A scooter's handlebar plugs into its deck and must lock there by itself. You design the catch in the handlebar's foot. Heights are from the foot's bottom end, distances from the tube's axis.

- **Tube:** 28.6 mm outside, 23.8 mm bore. A side window is 4.9 mm wide and 9 high, centred at 9.7 mm, with 1.7 mm corner radii.
- **Deck:** its socket ends in an edge 14.5 mm up. Reach under it by at least 10 mm beyond the tube's face.
- **Spring:** 2.4 mm wire. An upright leg stands 9.9 mm from the axis; at its foot, at 10 mm height, the wire bends outward with a 5 mm radius into a 4 mm straight hook. It swings you about a point 95 mm higher and pushes outward with 7 to 13 N.

A 300 N pull on the handlebar must not free it. A finger pushes the catch flush to release it. Wet, gritty use; 200,000 a year.

The catch is moulded in glass-filled PA6 straight over the spring's hook, so the two need no fastening.

Its nose is 4.5 × 8 mm, which leaves 0.4 mm of play across the window and 1 mm in height for the swing and for grit. It stands 12 mm out of the tube. The top is flat for the first 6.5 mm, so a pull on the handlebar does not push the catch in. Further out the corner slopes down, which helps it find its way under the edge. The underside tapers by 1.8 mm toward the tip.

A pull of 300 N shears 30 mm² of nose round the wire: 10 MPa.

Inside, a flange 9.5 mm wide, 14 mm high and 4 mm thick stops the catch from leaving through the window. Its face follows the 23.8 mm bore and its sides are drafted. The wire lies in the mould's parting face.

CAD program (CadQuery, mm):

```python
"""Deck catch."""

import cadquery as cq

DRAFT = 1
TUBE_D = 28.575
TUBE_WALL = 2.4
TUBE_R, TUBE_BORE_R = TUBE_D / 2, TUBE_D / 2 - TUBE_WALL
CATCH_OUT = 12
CATCH_H = 8
CATCH_W = 4.5
CATCH_CORNER = 1.5
CATCH_SLOPE, CATCH_TAPER = (5.5, 3.5), 1.8
CATCH_BASE = (9.5, 4)
BASE_DOWN = 7
BASE_UP = 7
HOOK_L = 4  # the wire's hooked end, on which the catch is moulded
CATCH_SPRING = (2.4, 90, 5, 7, 9)


def flange(bore_r, width, thickness):
    """The back of the catch, which lies on the tube's bore and holds the spring's leg."""
    outline = cq.Sketch().rect(2 * thickness, BASE_UP + BASE_DOWN).vertices().fillet(1)
    bore = cq.Workplane("XY").cylinder(4 * BASE_UP, bore_r).rotate((0, 0, 0), (0, 0, 1), 180)
    return (
        cq.Workplane("XZ", origin=(bore_r, 0, (BASE_UP - BASE_DOWN) / 2))
        .placeSketch(outline)
        .extrude(width / 2, both=True, taper=DRAFT)
        .intersect(bore)
    )


def catch_body():
    """Drawn fully out, along +x from the tube's axis; z = 0 lies 10 mm above the foot's bottom end."""
    root, tip, half = TUBE_BORE_R - 1, TUBE_R + CATCH_OUT, CATCH_H / 2
    # flat top that holds the deck, sloped nose, tapered underside
    side = (
        cq.Sketch()
        .polygon([
            (root, -half - 1),
            (TUBE_R, -half),
            (tip, CATCH_TAPER - half),
            (tip, half - CATCH_SLOPE[1]),
            (tip - CATCH_SLOPE[0], half),
            (root, half),
            (root, -half - 1),
        ])
        .vertices(">X")
        .fillet(1)
    )
    return (
        cq.Workplane("YZ", origin=(root, 0, 0))
        .rect(CATCH_W, CATCH_H)
        .extrude(tip - root)
        .edges("|X")
        .fillet(CATCH_CORNER)
        .intersect(cq.Workplane("XZ").placeSketch(side).extrude(CATCH_W, both=True))
        .union(flange(TUBE_BORE_R, *CATCH_BASE))
    )


def held_wire(spring, bore_r, base):
    """The spring's hook and held leg."""
    wire, leg, radius, *_ = spring
    x = bore_r - base[1] / 2 + radius
    path = (
        cq.Workplane("XZ")
        .moveTo(x + HOOK_L, 0)
        .lineTo(x, 0)
        .tangentArcPoint((x - radius, radius), relative=False)
        .lineTo(x - radius, radius + leg)
    )
    return cq.Workplane("YZ", origin=(x + HOOK_L, 0, 0)).circle(wire / 2).sweep(path)


result = catch_body().cut(held_wire(CATCH_SPRING, TUBE_BORE_R, CATCH_BASE))
```
